Sprung end terminal for a row of AA cells in a toy; one touches a plus pole, the other a minus pole. Datum: inner face of the bay's end wall, x into the bay, z up, z 0 on the mounting seat, mm.
- Seat: behind the wall, with a 2.2 screw (head 4.2) at x -4.2.
- Path down: a slot from x 0.2 to 4.4, 6.4 wide.
- Cell: axis at z -15.4, 49.2 to 50.5 long, in a bay 56.8 long with a like spring at its other end.
- Ribs beside the plus pole stand 4.4 off the wall, 6.8 apart. The contact must not pass them when free.
- A wire of 1.1 outside diameter is soldered on behind the screw.
- Current: 0.42 A running, 1.6 A with both motors stalled.
- 60,000 a year.

One strip does the work of spring, terminal and mount. It is stamped from 301 spring steel, 0.4 mm thick and 6 mm wide, so it passes both slot and ribs, and nickel-plated for contact and solder.

The foot lies on the seat with a 2.5 mm screw hole. A tail runs on to a 1.4 mm solder eye, 9.5 mm behind the wall, clear of the screw head. In front, the strip bends down into a 13 mm leg, by 81° with a cell in and about 3° less when free. A second bend turns the tip back, so that the cell meets a smooth curve at the height of its axis.

Free, the curve stands 4.2 mm off the wall, just short of the ribs. Cells push it back by 0.4 to 1.3 mm, for an estimated 1.3 to 4.5 N. At most that puts 4.5 x 15 = 68 N mm on the upper bend, or about 420 MPa, which spring-hard 301 carries.

CAD program (build123d, mm):

```python
"""End contact."""

from build123d import *

CONTACT_T = 0.4
CONTACT_W = 6
CONTACT_R = 2.4
CONTACT_HOLE_X = 4.2
CONTACT_BENDS = (81, 38)
CONTACT_LEG = 13
CONTACT_TIP = 3.4
CONTACT_TAIL = 11.5
CONTACT_HEEL = 1.4
CONTACT_EYE = 1.4
CONTACT_EYE_X = 9.5
SMALL = (2.2, 8, 4.2, 1.83, 1.75, 2.5, 4.6)


def contact_strip(foot, y):
    """One leg of a cell contact with its foot. x = 0 is the bay's end wall, z = 0 the foot's seat.
    A cell of 49.2 to 50.5 bends it back from its free shape by 0.4 to 1.3, at 1.3 to 4.5 N; free, it stands 4.2 off the wall."""
    mid = CONTACT_R + CONTACT_T / 2
    with BuildPart() as strip:
        with BuildSketch(Plane.XZ.offset(-y)):
            with BuildLine():
                for face in (-CONTACT_T / 2, CONTACT_T / 2):
                    run = Line((-foot, CONTACT_T / 2 + face), (-CONTACT_HEEL, CONTACT_T / 2 + face))
                    for angle, length in zip(CONTACT_BENDS, (CONTACT_LEG, CONTACT_TIP)):
                        bend = JernArc(run @ 1, run % 1, mid + face, -angle)
                        run = Line(bend @ 1, bend @ 1 + (bend % 1) * length)
                    tip = run @ 1
                    if face < 0:
                        first = tip
                Line(first, tip)
                Line((-foot, 0), (-foot, CONTACT_T))
            make_face()
        extrude(amount=CONTACT_W / 2, both=True)
    return strip.part


with BuildPart() as contact:
    add(contact_strip(CONTACT_TAIL, 0))
    for x, d in ((CONTACT_HOLE_X, SMALL[5]), (CONTACT_EYE_X, CONTACT_EYE)):  # screw hole, solder eye
        with Locations((-x, 0, 0)):
            Cylinder(d / 2, 2, mode=Mode.SUBTRACT)

result = contact.part
```
